Please design the roof of a 178 g folding quadcopter, 100,000 a year. Datum: centre plane; y aft from 70 mm behind the nose tip; z from the ground.

- Deck at z 29.4: 59 wide at the shoulders, 38 from y −7 to 50. Holes for 1.7 mm screws from below: (±21.3, −42.5) and (±11.6, 43), on seats at z 30.9; (±24.5, −18.5).
- On the last pair, 3.7 mm posts end at z 32.6. Arm eyes, 11.7 across, top at z 35.75, turn there on 9 mm pads, from 35° forward of sideways, 118° rearward; necks reach 1.3 ahead of the arm's line, 4.5 behind. Stop both ends; hold the eye down against 0.76 N lift 68 mm out.
- Leaf springs, 6.2 high, stand on the deck inboard of the eyes, at x ±18.2, held at y −27.8 and −9.2; keep them down.
- Light band: below z 37, ahead of y −38.
- Tail button: 7.2 wide, to z 36.4.
- Plug-on sensor: 20.6 x 27 foot at z 43.1, from y −12.4; hooks 6 wide at y −2.2 catch at z 37; plug 8.4 x 2.2 at y 4.

A roof with this many openings, at this volume, is an injection moulding. I choose ABS, 1.1 mm thick. The openings for band, arms and button all run out to the lower rim, so the mould opens straight up and down.

The arm's lift makes 0.76 x 68 = 52 N·mm at the eye. Across about 9 mm, from pad edge to rib, that is some 6 N. Three ribs stand 0.2 mm over each eye and brace the upper half of its post. The ends of each arm's pocket are the stops; two pillars back them, and a 2.2 mm lintel closes the wall above the hinge.

Small keepers end 0.2 mm over the springs. The sensor's foot sits in a recess with 0.1 mm all round, and two ledges reach down to z 37 for its hooks. The roof is crowned between two creases, which stiffens the thin skin, and its upper edge is rounded by 0.6 mm.

The model, in CadQuery:

```python
"""Top shell."""

import math
import cadquery as cq

WALL = 1.1
DRAFT = 0.8
SEAM = 0.1                          # gap between mouldings that lie side by side
PLAY = 0.3                          # running clearance on a moulded diameter
SCREW_PILOT, SCREW_BOSS = 1.35, 3.8
SINK_H = 1.5
CURVE = None                        # in place of a radius: a point on a smooth curve
DECK_Z = 28.3
DECK_TOP = DECK_Z + WALL
WAIST, TAIL = 19.0, 50.0
SHOULDER = [(28.7, -36, CURVE), (29.5, -23, CURVE), (29.7, -13.5, 3.5)]
NOSE = [(0, -70, CURVE), (11.5, -68.3, CURVE), (18, -64.6, CURVE), (23.4, -57.6, CURVE), (26.7, -48.3, CURVE)] + SHOULDER
PLAN = NOSE + [(WAIST, -7.5, 3), (WAIST, TAIL, 5)]
ROOF_Z, WAIST_LEAN, TAIL_LEAN = 46.0, 1.0, 4.5          # how far the walls have leant in at ROOF_Z
SPINE = [(-72, 37.0, 0), (-63, 39.4, 0), (-55, 40.9, 0), (-42, 42.4, 0), (-20, 43.8, 0), (0, 44.3, 0.3), (14, 44.3, 1.2), (30, 43.4, 2.1), (42, 41.8, 2.4), (52, 39.6, 2.5)]
CREASE, CROWN, FLANK, RIM_R = 16.0, 1.0, [(22, 2.9), (33, 5.2)], 0.6      # FLANK: x and depth under the spine
BAND_END, BAND_TOP_FRONT, BAND_TOP_END, BAND_R = -38.0, 36.2, 37.0, 1.6
SHELL_BOSSES = [(s * x, y) for x, y in ((21.3, -42.5), (11.6, 43)) for s in (-1, 1)]
SUNK_TOP = DECK_Z + SINK_H + WALL
FOLD_STOP, OPEN_STOP = (18.7, -11.2), (26.4, -26.2)     # inner front corners of the front arms' stop pillars
LINTEL = 2.2
PAD_H = 0.55
HINGE_X, HINGE_Y, HINGE_Z = 24.5, -18.5, DECK_TOP + PAD_H
ARM_OPEN, ARM_FOLD, ARM_BACK, ARM_NECK = -35, 118, 4.5, -1.3
EYE_H = 5.8
POST_D = 3.8
END_PLAY, EYE_RIBS = 0.2, (15, 70, 125)     # three ribs brace each post and stand over its eye, clear of the leads
LOBE_R = 5.85
LEAF_H = 6.2
LEAF_SPAN = 18.6
POST_SPLIT = 32.6                   # where the two halves of a front post meet
CUP_DROP = 1.6
SEAT_TOP = 43.1
PLINTH = (10.3, -12.4, 14.6)
HEADER_Y = 4.0
HOOK_Y = -2.2
HOOK_W = 6.0
BARB = 0.5
LEDGE_Z = 37.0
BUTTON_HALF = 3.6
BUTTON_TOP = 36.4
BUTTON_BACK = 43.5


def lean(height, angle=DRAFT):
    return abs(height) * math.tan(math.radians(angle))


def both_sides(half):
    return half + [(-x, y, r) for x, y, r in reversed(half) if x]


def rectangle(x0, x1, y0, y1, r=0):
    return [(x0, y0, r), (x1, y0, r), (x1, y1, r), (x0, y1, r)]


def inset(points, d):
    """An anticlockwise outline, moved inward by d."""
    moved = []
    for k, (x, y, r) in enumerate(points):
        p = cq.Vector(x, y)
        a = (p - cq.Vector(*points[k - 1][:2])).normalized()
        b = (cq.Vector(*points[(k + 1) % len(points)][:2]) - p).normalized()
        p = p + cq.Vector(-a.y - b.y, a.x + b.x) * (d / (1 + a.dot(b)))
        moved.append((p.x, p.y, r and max(r - math.copysign(1, a.cross(b).z) * d, 0.25)))
    return moved


def outline(points, z=0.0):
    """A closed wire of lines, rounded corners and smooth curves."""
    first = next(k for k, p in enumerate(points) if p[2] is not CURVE)
    points = points[first:] + points[:first]
    spots, runs, curve = [cq.Vector(x, y, z) for x, y, _ in points], [], []
    for k, (p, (_, _, r)) in enumerate(zip(spots, points)):
        after = (k + 1) % len(points)
        a, b = (p - spots[k - 1]).normalized(), (spots[after] - p).normalized()
        if r is CURVE:
            curve.append((p, a))
            if points[after][2] is not CURVE:
                runs.append((curve[0][0], cq.Edge.makeSpline([q for q, _ in curve], [curve[0][1], b]), p))
                curve = []
        elif r:
            reach = r * math.tan(math.acos(a.dot(b)) / 2)
            start, end = p - a * reach, p + b * reach
            runs.append((start, cq.Edge.makeTangentArc(start, a, end), end))
        else:
            runs.append((p, None, p))
    edges = []
    for (_, edge, end), (start, _, _) in zip(runs, runs[1:] + runs[:1]):
        if edge is not None:
            edges.append(edge)
        edges.append(cq.Edge.makeLine(end, start))
    return cq.Wire.assembleEdges(edges)


def slab(points, z0, z1):
    return cq.Solid.extrudeLinear(outline(points, z0), [], cq.Vector(0, 0, z1 - z0))


def tapered(lower, z0, upper, z1):
    return cq.Solid.makeLoft([outline(lower, z0), outline(upper, z1)], True)


def drafted(points, z0, z1, angle=DRAFT):
    """A wall or pocket that has this outline at z0 and narrows toward z1."""
    return tapered(points, z0, inset(points, lean(z1 - z0, angle)), z1)


def pins(spots, d, z0, z1, angle):
    """Bosses or holes of diameter d at z0; they widen toward z1."""
    end_r = d / 2 + math.copysign(lean(z1 - z0, angle), angle)
    pin = cq.Solid.makeCone(d / 2, end_r, abs(z1 - z0), cq.Vector(0, 0, z0), cq.Vector(0, 0, z1 - z0))
    return cq.Workplane("XY").pushPoints(spots).eachpoint(lambda loc: pin.moved(loc))


def pilots(spots, z0, z1):
    """Deep holes for thread-forming screws, drafted from their mouth at z0."""
    return pins(spots, SCREW_PILOT + lean(z1 - z0, 0.6), z0, z1, -0.6)


def upper_plan():
    return inset(both_sides(NOSE + [(WAIST - WAIST_LEAN, PLAN[-2][1], 3), (WAIST - WAIST_LEAN, TAIL - TAIL_LEAN, 9)]), lean(ROOF_Z - DECK_TOP))


def roof_section(y, z, bevel):
    """A crowned middle between two creases, and a hollow flank on each side."""
    flank = [(CREASE - 0.7 * bevel, CROWN), *[(x, drop + bevel) for x, drop in FLANK], (FLANK[-1][0], 25)]
    right, left = ([(s * x, -drop) for x, drop in flank] for s in (1, -1))
    return (
        cq.Workplane("XZ", origin=(0, y, z))
        .moveTo(*left[2])
        .threePointArc(left[1], left[0])
        .threePointArc((0, 0), right[0])
        .threePointArc(right[1], right[2])
        .lineTo(*right[3])
        .lineTo(*left[3])
        .close()
        .val()
    )


def canopy(depth=0.0):
    """The outer body of the top shell, or what lies that deep under its skin."""
    walls = tapered(inset(both_sides(PLAN), depth), DECK_TOP, inset(upper_plan(), depth), ROOF_Z)
    roof = cq.Solid.makeLoft([roof_section(y, z - depth * 1.04, bevel) for y, z, bevel in SPINE])
    return cq.Workplane(obj=walls).intersect(roof)


def arm_place(angle):
    """The right arm's hinge, turned by this angle from the open arm."""
    return cq.Location((HINGE_X, HINGE_Y, HINGE_Z), (0, 0, 1), ARM_OPEN + angle)


def arm_pockets():
    """The slots that the arms' necks sweep; their two ends are the stops."""
    reach = 17
    fan = []
    for u, v, angle in ((0, ARM_NECK, 0), (reach, ARM_NECK, 0), (reach + 4, 0, ARM_FOLD / 2), (reach, ARM_BACK, ARM_FOLD), (0, ARM_BACK, ARM_FOLD)):
        x, y, _ = (arm_place(angle) * cq.Location((u, v, 0))).toTuple()[0]
        fan.append((x, y, 0))
    bottom, top = HINGE_Z - CUP_DROP, HINGE_Z + EYE_H + PLAY
    return (
        cq.Workplane(obj=drafted(fan, bottom, top))
        .union(pins([(HINGE_X, HINGE_Y)], 2 * LOBE_R + 2 * PLAY, top, bottom, DRAFT))
        .mirror("YZ", union=True)
    )


def tier_plan(gap=0.0, r=1.6):
    return inset(rectangle(-PLINTH[0], PLINTH[0], PLINTH[1], PLINTH[2], r), -gap)


hinges = [(-HINGE_X, HINGE_Y), (HINGE_X, HINGE_Y)]
core = canopy(WALL / 2)

# a lintel over each hinge, and two pillars that back the stops and lean on the deck
pillars = cq.Workplane("XY")
for (x, y), width, length in ((FOLD_STOP, 2.7, 3.6), (OPEN_STOP, 3.0, 4.0)):
    foot = rectangle(x, x + width, y, y + length)
    pillars = pillars.union(tapered(foot, DECK_TOP, inset(foot, -lean(ROOF_Z - DECK_TOP)), ROOF_Z))
frames = (
    cq.Workplane(obj=slab(rectangle(-35, 35, OPEN_STOP[1], PLAN[-2][1]), HINGE_Z + EYE_H, ROOF_Z))
    .cut(drafted(inset(both_sides(PLAN), LINTEL), DECK_TOP, ROOF_Z))
    .cut(slab(rectangle(-FOLD_STOP[0] - 1, FOLD_STOP[0] + 1, -TAIL, TAIL), DECK_TOP, ROOF_Z))
    .union(pillars.mirror("YZ", union=True))
    .intersect(core)
)

# bosses, keepers over the leaf springs, and the plug-on sensor's seat and ledges
keepers = cq.Workplane("XY").union(
    drafted(rectangle(PLINTH[0] + SEAM, PLINTH[0] + SEAM + WALL + 0.1, HOOK_Y - HOOK_W / 2 - 1, HOOK_Y + HOOK_W / 2 + 1), SEAT_TOP - WALL, LEDGE_Z, 0.6)
)
for angle in EYE_RIBS:              # they keep the eye down on its pad
    rib = drafted(rectangle(0, LOBE_R + 1, -0.7, 0.7), ROOF_Z - HINGE_Z, EYE_H + END_PLAY, 0.6)
    keepers = keepers.union(rib.moved(arm_place(angle)))
for y in (HINGE_Y - LEAF_SPAN / 2, HINGE_Y + LEAF_SPAN / 2):
    keepers = keepers.union(
        drafted(rectangle(FOLD_STOP[0] - 1.4, FOLD_STOP[0] + 0.6, y - 0.65, y + 0.65), ROOF_Z, DECK_TOP + LEAF_H + END_PLAY, 0.6)
    )
inside = (
    cq.Workplane("XY")
    .union(pins(SHELL_BOSSES, SCREW_BOSS, SUNK_TOP, ROOF_Z, DRAFT))
    .union(pins(hinges, POST_D - 0.1, POST_SPLIT, ROOF_Z, 0.6))
    .union(slab(tier_plan(SEAM + WALL), SEAT_TOP - WALL, ROOF_Z))
    .union(keepers.mirror("YZ", union=True))
    .intersect(core)
)

band_window = [(-72, DECK_TOP, 0), (BAND_END + 0.2, DECK_TOP, 0), (BAND_END, BAND_TOP_END, BAND_R), (-72, BAND_TOP_FRONT, 0)]     # the light band, seen from the side
button_notch = rectangle(-BUTTON_HALF - 0.25, BUTTON_HALF + 0.25, BUTTON_BACK + 1, TAIL + 3)

part = (
    canopy()
    .faces()
    .filter(lambda f: abs(f.normalAt().z) < 0.5)
    .edges()
    .filter(lambda e: e.BoundingBox().zmin > DECK_TOP + 1)
    .fillet(RIM_R)
    .cut(canopy(WALL))
    .union(frames)
    .cut(slab(band_window, -35, 35).moved(cq.Location(cq.Plane.named("YZ"))))
    .cut(arm_pockets())
    .cut(drafted(button_notch, DECK_TOP - 0.5, BUTTON_TOP + 0.2))
    .union(inside)
    .cut(pilots(SHELL_BOSSES, SUNK_TOP, SUNK_TOP + 5.6))
    .cut(pilots(hinges, POST_SPLIT, POST_SPLIT + 6.3))
    .cut(pins(SHELL_BOSSES, SCREW_PILOT + 2 * 0.2, SUNK_TOP, SUNK_TOP + 0.2 + 0.1, -45))     # lead-in chamfers
    .cut(slab(tier_plan(SEAM), SEAT_TOP, ROOF_Z))
)

# slots for the sensor's hooks and plug
hook_slot = slab(rectangle(PLINTH[0] - WALL - BARB - 0.2, PLINTH[0] + SEAM, HOOK_Y - HOOK_W / 2 - 0.2, HOOK_Y + HOOK_W / 2 + 0.2), 40, ROOF_Z)
part = (
    part.cut(cq.Workplane(obj=hook_slot).mirror("YZ", union=True))
    .cut(slab(rectangle(-4.6, 4.6, HEADER_Y - 1.6, HEADER_Y + 1.6, 0.4), 40, ROOF_Z))
)

result = part
```
